The shaft carries a servo motor's rotor and drives a pump coupling. Datum: the coupling shoulder; plus is outward.

- Coupling: 42 k6 to +82, key 12 x 8 x 56 centred at +46, M10 in the end.
- Seal lip, 45: between -2 and -11.
- Bearing 45 x 100 x 25: -16 to -41, held by a DIN 471 circlip on its front side.
- Core, bore 50: -85 to -190, with a 4.76 plate at each end and two opposite 14 x 9 x 110 keys, one in line with the coupling key. A 12 mm ring, bore 49.92, shrinks on behind.
- Bearing 40 x 80 x 18: -235 to -253.
- Resolver rotor, bore 17: -261.3 to -287.3, with a 5 x 5 x 14 key in line with the coupling key and an M16 x 1 nut, 8 high.

Worst case is 160 N m with 2,000 N sideways at +46, at up to 2,200 rpm. We need 10,000 a year.

I start from the thinnest section under torque. At the inner end of the coupling keyway a 36.9 mm circle is left. There 160 N m gives 16.2 MPa of shear and 2,000 N on a 28 mm lever gives 11.4 MPa of bending, together about 30 MPa before notch effects. At the front end of the core keyways a 39 mm circle is left, and more bending brings it to about 31 MPa. C45 is ample, and it hardens well enough for a seal track.

The shaft is turned from bar. A 56 mm collar between front bearing and core is the largest diameter, and the steps fall away from it both ways. So the front bearing goes on from one end, and core, ring, rear bearing and resolver from the other, each against its own shoulder or neighbour.

Keyways are milled, the seal's track is induction hardened, and the seats are ground between centres, which puts them on one axis. The coupling shoulder has only a 0.2 mm chamfer, to keep its narrow face. A 14.4 mm relief lets the M16 thread run out.

The coupling keyway is 5.1 mm deep. A 12 x 8 key takes 5 to 5.2 mm, so this is the middle of the range; 5.3 mm would be 0.1 mm too deep.

CAD program (CadQuery, mm):

```python
"""Shaft. The coupling shoulder is on z = 0 and +z is outward; the coupling keyway faces +y."""

import math
import cadquery as cq

PITCH = {2.5: 0.45, 3: 0.5, 4: 0.7, 5: 0.8, 6: 1, 8: 1.25, 10: 1.5}  # ISO 261 coarse
TAP_DRILL = {2.5: 2.05, 3: 2.5, 4: 3.3, 5: 4.2, 6: 5, 8: 6.8, 10: 8.5}
DRILL_POINT = 140
FLANGE_T = 18
HOUSING_L = 192
CORE_L = 105
CORE_X = -85
CORE_KEYS = (0, 180)  # two keys, opposite for balance
PLATE_T = 4.76
RING_L = 12
END_D, END_L = 42, 82
END_THREAD, END_CENTRE, TAIL_CENTRE = 30, 12, 5  # depth of the M10 thread, mouths of the two 60-degree centres
END_KEY, END_KEY_X = (12, 8, 56, 5.1), 46  # the keyway's depth may be 5 to 5.2
CORE_KEY, CORE_KEY_X = (14, 9, 110, 5.5), CORE_X - CORE_L / 2
RESOLVER_KEY, RESOLVER_KEY_X = (5, 5, 14, 3), -273  # in line with the coupling key
SHAFT_CHAMFER, SHOULDER_CHAMFER = 0.8, 0.2  # the coupling's shoulder keeps its face
COLLAR_D, SEAT_D, BACK_D, STEP_D = 56, 50, 47, 22
FRONT_BEARING, FRONT_BEARING_X = (45, 100, 25), -16  # 6309
REAR_BEARING, REAR_BEARING_X = (40, 80, 18), -235  # 6208
JOURNAL_TIGHT, KEY_TIGHT = 0.01, 0.03  # k5 and k6; P9
CLIP_GROOVE = 42.5
CLIP_SLOT = 1.85
NUT_THREAD = 16
TAIL_L = 9
RELIEF_D = 14.4
RELIEF_W = 2
REAR_FACE = 56
RESOLVER_L = 26
RESOLVER_BORE = 17
RESOLVER_SEAT = 5
RESOLVER_SET_BACK = 0.3  # of its rotor: preload and warmth move the shaft forward by this much
REAR_X = -FLANGE_T - HOUSING_L
CORE_END = CORE_X - CORE_L
COLLAR_X = FRONT_BEARING_X - FRONT_BEARING[2]
SEAT_X = CORE_X + PLATE_T
RING_X = CORE_END - PLATE_T
SEAT_END = RING_X - RING_L - 1
STEP_X = REAR_BEARING_X - REAR_BEARING[2] - 1
RESOLVER_X = REAR_X - REAR_FACE + RESOLVER_SEAT
RESOLVER_ROTOR_X = RESOLVER_X - RESOLVER_SET_BACK
NUT_X = RESOLVER_ROTOR_X - RESOLVER_L
TAIL_X = NUT_X - TAIL_L


def tan(degrees):
    return math.tan(math.radians(degrees))


def polar(r, degrees):
    return r * math.cos(math.radians(degrees)), r * math.sin(math.radians(degrees))


def turned(*points):
    """A round piece, from half of its section as radius and z."""
    return cq.Workplane("XZ").polyline(points).close().revolve(360, (0, 0), (0, 1))


def tapped(d, depth):
    """A blind thread down from z = 0, drilled two pitches deeper."""
    r, floor = TAP_DRILL[d] / 2, depth + 2 * PITCH[d]
    return turned((0, 0), (d / 2, 0), (d / 2, -depth), (r, -depth), (r, -floor), (0, -floor - r / tan(DRILL_POINT / 2)))


SHAFT_STEPS = (  # diameter, from, to
    (END_D + JOURNAL_TIGHT, END_L, 0), (FRONT_BEARING[0] + JOURNAL_TIGHT, 0, COLLAR_X), (COLLAR_D, COLLAR_X, SEAT_X), (SEAT_D, SEAT_X, SEAT_END),
    (BACK_D, SEAT_END, REAR_BEARING_X), (REAR_BEARING[0] + JOURNAL_TIGHT, REAR_BEARING_X, STEP_X), (STEP_D, STEP_X, RESOLVER_ROTOR_X),
    (RESOLVER_BORE - 0.02, RESOLVER_ROTOR_X, NUT_X + RELIEF_W), (NUT_THREAD, NUT_X + RELIEF_W, TAIL_X))
KEYSEATS = (  # key, diameter, place, angle
    (END_KEY, END_D, END_KEY_X, 0), *[(CORE_KEY, SEAT_D, CORE_KEY_X, angle) for angle in CORE_KEYS], (RESOLVER_KEY, RESOLVER_BORE, RESOLVER_KEY_X, 0))


def step_chamfer(start):
    return SHOULDER_CHAMFER if start == 0 else SHAFT_CHAMFER


outline = [(0, END_L)]
for d, start, end in SHAFT_STEPS:  # each step has its lead-in on the side away from the collar
    c = step_chamfer(start)
    outline += [(d / 2 - c, start), (d / 2, start - c)] if start > COLLAR_X else [(d / 2, start)]
    outline += [(d / 2, end + c), (d / 2 - c, end)] if end < SEAT_X else [(d / 2, end)]
outline[-3:-2] = [(RELIEF_D / 2, NUT_X + RELIEF_W), (RELIEF_D / 2, NUT_X), (NUT_THREAD / 2, NUT_X)]
shaft = turned(*outline, (0, TAIL_X))

# circlip groove
shaft = shaft.cut(
    cq.Workplane("XY", origin=(0, 0, FRONT_BEARING_X))
    .circle(COLLAR_D / 2)
    .circle(CLIP_GROOVE / 2)
    .extrude(CLIP_SLOT)
)

for (width, height, length, depth), d, z, angle in KEYSEATS:
    seat = cq.Plane(
        origin=(*polar(d / 2 - depth, 90 + angle), z),
        xDir=(0, 0, 1),
        normal=(*polar(1, 90 + angle), 0),
    )
    shaft = shaft.cut(cq.Workplane(seat).slot2D(length, width - KEY_TIGHT).extrude(height))

shaft = (
    shaft
    .cut(tapped(10, END_THREAD).translate((0, 0, END_L)))
    .cut(turned((0, END_L), (END_CENTRE / 2, END_L), (0, END_L - END_CENTRE / 2 / tan(30))))
    .cut(turned((0, TAIL_X), (TAIL_CENTRE / 2, TAIL_X), (0, TAIL_X + TAIL_CENTRE / 2 / tan(30))))
)

result = shaft
```
